This is the rear half of a toy robot's right arm, split upright through the shoulder axis; it must stand a 90 N pull, and 100,000 are needed a year. With distances outward from the toy's middle and down from the shoulder axis, it holds a hub's flange, 14 by 18 mm and 3 mm thick, at 54 out, on a hollow 12 mm spindle; a ring of 45.2 mm bore, 8.8 mm wide, centred at 61.7 out with its axis dipping 14 degrees, and held by a 2.2 mm screw from behind, 10 down; and a hand whose axis starts at 88.8 out and 50.5 down, leaning out 7 degrees. Along that axis come a 32 mm lamp board, 1 mm thick, with flats 30.6 mm apart at its front and back, at 1.2 mm, and a dome's flange, 40.4 by 1.4 mm, at 7.2. The front half has a thin lip and two 4.6 mm posts for 2.2 mm screws, at 75.6 and 98.6 out, 44.6 and 41.8 down, 1.2 mm past the split. A 2 mm cable runs inside; the torso ends at 50.7 out.

Everything in the arm is trapped by closing two halves, so this half consists of pockets that open toward the split. It is ABS, moulded with 1.2 mm walls, and draws straight off its core.

- A box round the hub's flange holds it in a close slot, which passes both the swing and the 90 N pull into the arm.
- Grooves in the flared cuff take the lamp board and the dome's flange. A flat at the bottom of the board's groove keeps it from turning.
- Two sockets receive the front half's posts. Behind each are a 1.6 mm seat for the screw's head and a 4.6 mm well, so all screws enter from the back, out of sight.
- A rebate along the seam takes the front half's lip.
- The ring slides on from the torso's side against a small shoulder, and a post inside gives its screw a thread.
- A rib with a 1.6 mm notch squeezes the 2 mm cable by a fifth, so that a tug does not reach the solder joints.
- The inner face starts at 51.5 mm, 0.8 mm clear of the torso.

The part in CadQuery (millimetres):

```python
"""Arm rear right.

x runs outward from the toy's middle, z up from the shoulder axis. The half lies at -y, which is the toy's back here, though the code calls that side FRONT.
"""

import math
import cadquery as cq

FRONT = -1
FAR = 60  # beyond the skin of every shell
WALL = 1.2
RIB_DRAFT = 0.6
GROOVE_W, GROOVE_DEEP = 1.0, 0.4
SCREW_PILOT, SCREW_CLEAR, SCREW_WELL, SCREW_POST = 1.7, 2.4, 4.6, 4.6
SPIGOT, SEAT = 1.2, 1.6  # a post enters its mate, whose floor carries the screw's head
RUN = 0.3  # play of moulded bearings
LIP_T, LIP_H, LIP_PLAY = 0.58, 0.8, 0.08  # the stepped lap of every seam
BOARD_T = 1.0
SHOULDER_X = 51.5
HUB_D = 12
HUB_BORES = (6, 7.4)
HUB_KEY = (54, 57, 14, 18)
RING_X = 61.7
RING_TILT = 14
RING_BORE = 22.5
RING_W = 8.8
RING_SCREW_DOWN, RING_SCREW_Y = 10, 22.1
UPPER_ARM = ((65, -9), (81.5, -25), 9.2)
SHOULDER_FACET, ARM_COLLAR = 7.8, (12.4, 9.8)  # along the upper arm: the shoulder's slanted face; the collar's radius and end
FOREARM_ROWS = ((78.6, -22.8, 44, 10.6), (80.8, -26.6, 36, 12.2), (84, -33.4, 24, 15.8), (87.1, -43.4, 13, 18.3), (89.1, -53, 7, 18.7))  # x, z, lean, radius
LADDER_X, LADDER_ZS = 72.4, (-37, -40, -43, -46)  # rungs on the forearm's inner side
ELBOW, ELBOW_LEAN = (78.3, -22.2), 45
CUFF, CUFF_LEAN, CUFF_R, CUFF_H = (88.8, -50.5), 7, 23.4, 10.3
BADGE, BADGE_D, BADGE_Y = (87.2, -42), 15.5, 19.2
ARM_SCREWS = ((75.6, -44.6), (98.6, -41.8))
DOME_R = 18.7
DOME_FLANGE = (20.2, 7.2, 1.4)
HAND_BOARD_D, HAND_BOARD_FLATS, HAND_BOARD_AT, HAND_CABLE_D = 32, 30.6, 1.2, 2


def slope(degrees):
    return math.tan(math.radians(degrees))


def polar(radius, degrees):
    return radius * math.cos(math.radians(degrees)), radius * math.sin(math.radians(degrees))


def step(place, distance, degrees):
    return tuple(p + q for p, q in zip(place, polar(distance, degrees)))


def block(xs, ys, zs):
    """A box between two values on each axis."""
    spans = [sorted(pair) for pair in (xs, ys, zs)]
    return cq.Solid.makeBox(*(b - a for a, b in spans), cq.Vector(*(a for a, _ in spans)))


def rod(d, start, end, draft=0.0):
    """A round post or hole, d across at start, that widens by its draft toward the end."""
    start = cq.Vector(*start)
    way = cq.Vector(*end) - start
    if not draft:
        return cq.Solid.makeCylinder(d / 2, way.Length, start, way)
    return cq.Solid.makeCone(d / 2, d / 2 + way.Length * slope(draft), way.Length, start, way)


def outline(sketch, points, grow=0.0):
    """A closed wire through corners (u, v) or (u, v, radius), moved outward by grow."""
    corners = [cq.Vector(p[0], p[1]) for p in points]
    around = lambda items: list(zip(items[-1:] + items[:-1], items, items[1:] + items[:1]))
    sense = math.copysign(1, sum((b.cross(c)).z for _, b, c in around(corners)))
    out = lambda a, b: (b - a).normalized().cross(cq.Vector(0, 0, sense))
    moved = [b + (out(a, b) + out(b, c)) * (grow / (1 + out(a, b).dot(out(b, c)))) for a, b, c in around(corners)]
    for i, (p, (a, b, c)) in enumerate(zip(points, around(moved))):
        go = sketch.lineTo if i else sketch.moveTo
        if len(p) < 3:
            sketch = go(b.x, b.y)
            continue
        back, on = (a - b).normalized(), (c - b).normalized()
        half = math.acos(back.dot(on)) / 2
        leg = min(p[2] / math.tan(half), 0.47 * (a - b).Length, 0.47 * (c - b).Length)
        first = b + back * leg
        middle = b + (back + on).normalized() * (leg * (1 - math.sin(half)) / math.cos(half))
        sketch = go(first.x, first.y).threePointArc(middle, b + on * leg)
    return sketch.close()


def oblong(u0, u1, v0, v1):
    return [(u0, v0), (u1, v0), (u1, v1), (u0, v1)]


def prism(points, start, end, draft, grow=0.0):
    """An outline (x, z) drawn along y from start to end; it widens by its draft on the way."""
    spread = abs(end - start) * slope(draft)
    near = outline(cq.Workplane("XZ", origin=(0, start, 0)), points, grow)
    far = outline(cq.Workplane("XZ", origin=(0, end, 0)), points, grow + spread)
    return cq.Solid.makeLoft([near.val(), far.val()], True)


def stripe(start, end, width):
    """The outline of a groove or bead that runs from start to end."""
    a, b = cq.Vector(*start), cq.Vector(*end)
    side = (b - a).normalized().cross(cq.Vector(0, 0, width / 2))
    return [(p.x, p.y) for p in (a + side, b + side, b - side, a - side)]


def turned(points, plane):
    """An outline (radius, height) revolved about the normal of a plane."""
    body = outline(cq.Workplane("XZ"), points).revolve(360, (0, 0, 0), (0, 1, 0))
    return body.val().moved(cq.Location(plane))


def screw_well(x, z):
    """The socket for the post, the screw's hole and the well for its head."""
    at = lambda depth: (x, FRONT * depth, z)
    return [
        rod(SCREW_POST + RUN, at(-1), at(SPIGOT)),
        rod(SCREW_CLEAR, at(0), at(SPIGOT + SEAT + 1)),
        rod(SCREW_WELL, at(SPIGOT + SEAT), at(FAR), RIB_DRAFT),
    ]


def seam_line(room):
    """The edge of a shell's room at the parting."""
    sheet = cq.Face.makePlane(600, 600, cq.Vector(0, 0, 0), cq.Vector(0, -1, 0))
    return max(room.intersect(sheet).clean().Faces(), key=lambda face: face.Area()).outerWire()


def seam_band(line, outer, inner, start, end):
    """A band along a seam, between two distances outward from its line. Its edges are plain splines."""
    plain = lambda edge: cq.Edge.makeSpline([edge.positionAt(k / 6) for k in range(7)]) if edge.geomType() == "OFFSET" else edge
    rim, hole = (cq.Wire.assembleEdges([plain(edge) for edge in line.offset2D(grow)[0].Edges()]) for grow in (outer, inner))
    return cq.Solid.extrudeLinear(rim, [hole], cq.Vector(0, end - start, 0)).translate(cq.Vector(0, start, 0))


def arm_plane(x, z, lean):
    """The plane across the arm at x, z; its normal runs toward the hand, leaning outward from straight down."""
    return cq.Plane(cq.Vector(x, 0, z), cq.Vector(0, 1, 0), cq.Vector(polar(1, lean)[1], 0, -polar(1, lean)[0]))


RING_PLANE, CUFF_PLANE = arm_plane(RING_X, 0, 90 - RING_TILT), arm_plane(*CUFF, CUFF_LEAN)
UPPER_LEAN = math.degrees(math.atan2(UPPER_ARM[1][0] - UPPER_ARM[0][0], UPPER_ARM[0][1] - UPPER_ARM[1][1]))
UPPER_PLANE = arm_plane(*UPPER_ARM[0], UPPER_LEAN)
RING_SCREW = (RING_X - RING_SCREW_DOWN * slope(RING_TILT), -RING_SCREW_DOWN)


def shoulder(depth):
    r, h = RING_BORE - depth, RING_W / 2
    if depth:
        profile = [(0, -18), (r - 3.6, -18), (r, -h - 2, 14), (r, h + 0.6, 3), (r - 1.5, 9.9 - depth / 2, 8), (13.5, 13.9 - depth, 14), (4, 14.4 - depth), (0, 14.4 - depth)]
    else:
        profile = [(0, -18), (r - 3.6, -18), (r, -h - 2, 14), (r, h), (r + 0.9, h + 0.25), (r + 0.3, 9.4, 8), (14, 14.1, 14), (4, 14.4), (0, 14.4)]
    facet = step(UPPER_ARM[0], SHOULDER_FACET, UPPER_LEAN - 90)
    flats = [(SHOULDER_X, facet[1] - (facet[0] - SHOULDER_X) * slope(UPPER_LEAN)), step(facet, FAR, UPPER_LEAN), (SHOULDER_X, FAR)]
    return turned(profile, RING_PLANE).intersect(prism(flats, 1, -FAR, -RIB_DRAFT, -depth))


def forearm(depth):
    return cq.Solid.makeLoft([cq.Workplane(arm_plane(x, z, lean)).circle(r - depth).val() for x, z, lean, r in FOREARM_ROWS])


def cuff(depth):
    """The flared cuff; its room has the grooves for the dome's flange and the lamp board."""
    flange, at, thick = DOME_FLANGE
    if not depth:
        return turned([(0, -0.6), (17.4, -0.6), (CUFF_R + 0.5, 4.4, 0.6), (CUFF_R - 1.2, 6), (CUFF_R - 0.2, 6.9, 0.6), (CUFF_R - 0.6, CUFF_H - 0.4, 1.2), (19, CUFF_H), (0, CUFF_H)], CUFF_PLANE)
    board, seat = HAND_BOARD_D / 2, HAND_BOARD_AT
    room = turned([(0, -3), (board - 1.2, -3), (board - 1.2, seat - 0.25), (board + 0.15, seat - 0.05), (board + 0.15, seat + BOARD_T + 0.05), (board - 1.2, seat + BOARD_T + 0.25), (board - 1.2, seat + 2.4),
                   (flange + 0.4, seat + 2.6), (flange + 0.4, at - 1.6), (DOME_R, at - 1.45), (DOME_R, at - 0.25), (flange + 0.15, at - 0.05), (flange + 0.15, at + thick + 0.05), (DOME_R - 0.1, at + thick + 0.25), (DOME_R - 0.1, CUFF_H + 2), (0, CUFF_H + 2)], CUFF_PLANE)
    flats = [block((way * (HAND_BOARD_FLATS / 2 + 0.1), way * 20), (-8, 8), (seat - 0.5, seat + BOARD_T + 0.5)).moved(cq.Location(CUFF_PLANE)) for way in (1, -1)]
    return room.cut(*flats)


def upper_arm(depth):
    """A tube with a collar where it leaves the shoulder."""
    ((x0, z0), (x1, z1), radius), (collar, end) = UPPER_ARM, ARM_COLLAR
    r, length = radius - depth, math.hypot(x1 - x0, z1 - z0) + depth
    return turned([(0, 0), (collar - depth + 0.3, 0), (collar - depth, end - depth - 0.4, 1.4 - depth / 2), (r, end - depth + 0.2), (r, length), (0, length)], UPPER_PLANE)


def forearm_seams(width):
    return [turned([(r - 4, 0.2 - width / 2), (r + 4, -0.2 - width / 2), (r + 4, 0.2 + width / 2), (r - 4, width / 2 - 0.2)], arm_plane(x, z, lean)) for x, z, lean, r in FOREARM_ROWS[2:4]]


def arm_skin():
    r = BADGE_D / 2
    skin = forearm(0).cut(*(seam.cut(forearm(GROOVE_DEEP)) for seam in forearm_seams(GROOVE_W))).clean()
    rungs = [forearm(-0.7).intersect(prism(stripe((LADDER_X, z), step((LADDER_X, z), 8, 200), 1.5), 1, -14, -RIB_DRAFT)) for z in LADDER_ZS]
    skin = skin.fuse(*rungs).clean()
    bead = turned([(0, -1.6), (12.6, -1.2, 1), (12.6, 1, 1), (11.2, 1.4), (12.5, 1.9, 0.8), (12.4, 3.4, 0.8), (0, 4)], arm_plane(*ELBOW, ELBOW_LEAN))  # the elbow's double bead
    skin = skin.fuse(bead).clean()
    skin = skin.fuse(upper_arm(0), cuff(0), shoulder(0)).clean()
    badge_plane = cq.Plane(cq.Vector(BADGE[0], 0, BADGE[1]), cq.Vector(1, 0, 0), cq.Vector(0, 1, 0))
    badge = turned([(0, -12), (r + 0.8, -12), (r, -BADGE_Y, 0.6), (r - 1.6, -BADGE_Y), (r - 2, -BADGE_Y - 0.6), (r - 3.2, -BADGE_Y - 0.6), (r - 3.6, 0.4 - BADGE_Y), (0, 0.4 - BADGE_Y)], badge_plane)
    skin = skin.fuse(badge).clean()
    slots = [
        block((-2.8, 2.8), (0.9 - BADGE_Y, -30), (-0.5, 0.5))
        .rotate(cq.Vector(0, 0, 0), cq.Vector(0, 1, 0), turn)
        .translate(cq.Vector(BADGE[0], 0, BADGE[1]))
        for turn in (CUFF_LEAN, CUFF_LEAN + 90)
    ]  # a mock screw head
    return skin.cut(*slots).clean()


def arm_room(depth):
    end = turned([(0, -0.2), (14, -0.2), (22, -5), (22, 20), (0, 20)], CUFF_PLANE)
    return forearm(depth).cut(end).fuse(upper_arm(depth), cuff(depth), shoulder(depth)).clean()


def arm_rebate(room):
    """The room for the other shell's lip, down to the cuff; it skips the hub and the two lines round the forearm."""
    below = lambda level: rod(2 * FAR, (0, 0, level), (0, 0, FAR)).moved(cq.Location(CUFF_PLANE))
    hub = rod(HUB_KEY[2] + 6, (45, 0, 0), (HUB_KEY[0], 0, 0))
    band = seam_band(seam_line(room.cut(below(-1))), LIP_T + LIP_PLAY, -0.4, -FRONT * 0.5, FRONT * (LIP_H + 0.15))
    return band.cut(hub, below(-2.5), *forearm_seams(2.6))


def hub_pocket():
    """The slot that keys the hub's flange, and the bore for its neck."""
    x0, x1, tall, _ = HUB_KEY
    return [
        prism(oblong(x0 - 0.1, x1 + 0.1, -tall / 2 - 0.1, tall / 2 + 0.1), 1, -14, -RIB_DRAFT, 0.1),
        rod(HUB_D + 0.1, (45, 0, 0), (x0, 0, 0)),
        rod(HUB_BORES[1], (x0, 0, 0), (x1 + 3, 0, 0)),
    ]


def make_arm_rear_right():
    """Turned half round, the right arm's rear half has the outside of the left arm's front."""
    x0, x1, tall, _ = HUB_KEY
    box = prism(oblong(SHOULDER_X + 1, x1 + 1.5, -tall / 2 - 1.5, tall / 2 + 1.5), 0, FRONT * FAR, RIB_DRAFT)
    x, z, lean, _ = FOREARM_ROWS[1]
    grip = prism(stripe(step((x, z), 3.2, lean), step((x, z), -3.2, lean), 1.6), 0, FRONT * FAR, RIB_DRAFT)  # with its mate it squeezes the cable by a fifth
    ring_post = rod(SCREW_POST, (RING_SCREW[0], -14.5, RING_SCREW[1]), (RING_SCREW[0], -FAR, RING_SCREW[1]), RIB_DRAFT)
    bosses = [rod(SCREW_WELL + 2 * 1.1, (u, 0, v), (u, FRONT * FAR, v), RIB_DRAFT) for u, v in ARM_SCREWS]

    # the skin hollowed out round its ribs and bosses, and cut at the parting
    room = arm_room(WALL)
    half = arm_skin().cut(room.cut(box, grip, ring_post, *bosses)).clean()
    half = half.cut(block((-300, 300), (0, -FRONT * 300), (-300, 300))).clean()

    cable = rod(0.8 * HAND_CABLE_D, (0, 0, -2), (0, 0, 2)).moved(cq.Location(arm_plane(x, z, lean)))
    half = half.cut(cable).clean()
    key = prism(oblong(x0 + 0.3, x1 - 0.3, -tall / 2 + 0.4, tall / 2 - 0.4), -12, -18.6, -RIB_DRAFT)
    half = half.cut(*hub_pocket(), key).clean()
    half = half.cut(arm_rebate(room)).clean()
    half = half.cut(*(cut for u, v in ARM_SCREWS for cut in screw_well(u, v))).clean()

    # the tapered hole in which a tapping screw forms its thread
    pilot = rod(SCREW_PILOT, (RING_SCREW[0], -RING_SCREW_Y, RING_SCREW[1]), (RING_SCREW[0], -10, RING_SCREW[1]), -RIB_DRAFT)
    return half.cut(pilot).clean()


result = cq.Workplane(obj=make_arm_rear_right())
```
